- Turns the shaft of a tape feed roller by 90° for each stroke of a small air cylinder.
- Datum: shaft axis; x = 0 in the middle of the cylinder's clevis, outwards positive.
- Shaft: 5.97 mm, ending at x = 4, with a flat 2.5 mm from the axis from x = -9 outwards. A fixed cheek plate has its face at x = -10.74.
- Clevis: 12.7 mm square, slot 5.4 mm wide, with a 4 mm cross pin. The pin moves on a straight line that passes 15 mm from the shaft axis, 15 mm to either side of the nearest point.
- Force: 33 N along that line, both ways, five strokes for every seam.
- It must come off the shaft with a hex key.
- Lint, no oil near the tape.
- 300 a year.

The pin runs straight while the crank turns, so its distance from the shaft changes from 15 mm at mid stroke to 21.2 mm at the ends. A slot 4.1 mm wide and 11.5 mm long takes this up, with 0.6 mm to spare at each end. About 3 mm of steel remains around it.

The arm is 5 mm thick, for 0.2 mm of play on each side in the clevis. The clevis passes 8.65 mm from the shaft axis; the 15 mm hub clears it by 1.15 mm. The hub reaches inwards to x = -10.5, which leaves 0.24 mm to the cheek.

At the ends of the stroke the slot pushes at 45°, so the torque is 47 N × 21.2 mm = 1 N m. An M3 set screw on the shaft's flat takes it.

It is milled from C45 bar on two sides, reamed to 6 mm and blackened. C45 wears more slowly than mild steel in a slot that a pin rubs without oil.

The part in CadQuery (millimetres):

```python
"""Feed crank."""

import cadquery as cq

PLATE = 4.76
CHEEK_X = 17
CRANK_R = 15
CRANK_X = 32.5
CRANK_L = 27
CRANK_T = 5
CRANK_HUB_R = 7.5
CRANK_SCREW_X = -6.5

hub = CRANK_HUB_R
hub_end = -(CRANK_X - CHEEK_X - PLATE - 0.24)

# Arm, round at the top and tapering to the foot
piece = (
    cq.Workplane("YZ")
    .moveTo(hub, 0)
    .threePointArc((0, hub), (-hub, 0))
    .lineTo(-hub, -6)
    .lineTo(-5, -CRANK_L)
    .lineTo(5, -CRANK_L)
    .lineTo(hub, -6)
    .close()
    .extrude(CRANK_T / 2, both=True)
)
piece = piece.edges("|X and <Z").fillet(4)
piece = piece.edges(
    cq.selectors.BoxSelector((-CRANK_T, -hub - 1, -6.5), (CRANK_T, hub + 1, -5.5))
).fillet(20)

# Hub behind the arm
piece = piece.union(
    cq.Workplane("YZ", origin=(-CRANK_T / 2, 0, 0))
    .circle(hub)
    .extrude(hub_end + CRANK_T / 2)
)

# Shaft bore
piece = piece.cut(
    cq.Workplane("YZ", origin=(CRANK_T / 2, 0, 0)).circle(6 / 2).extrude(-14)
)

# Set screw hole, through one side of the hub
piece = piece.cut(
    cq.Workplane("XZ").center(CRANK_SCREW_X, 0).circle(3 / 2).extrude(hub)
)

# Crank pin slot
piece = piece.cut(
    cq.Workplane("YZ")
    .center(0, -CRANK_R - 3.1)
    .slot2D(4.1 + 7.4, 4.1, 90)
    .extrude(3, both=True)
)

result = piece
```
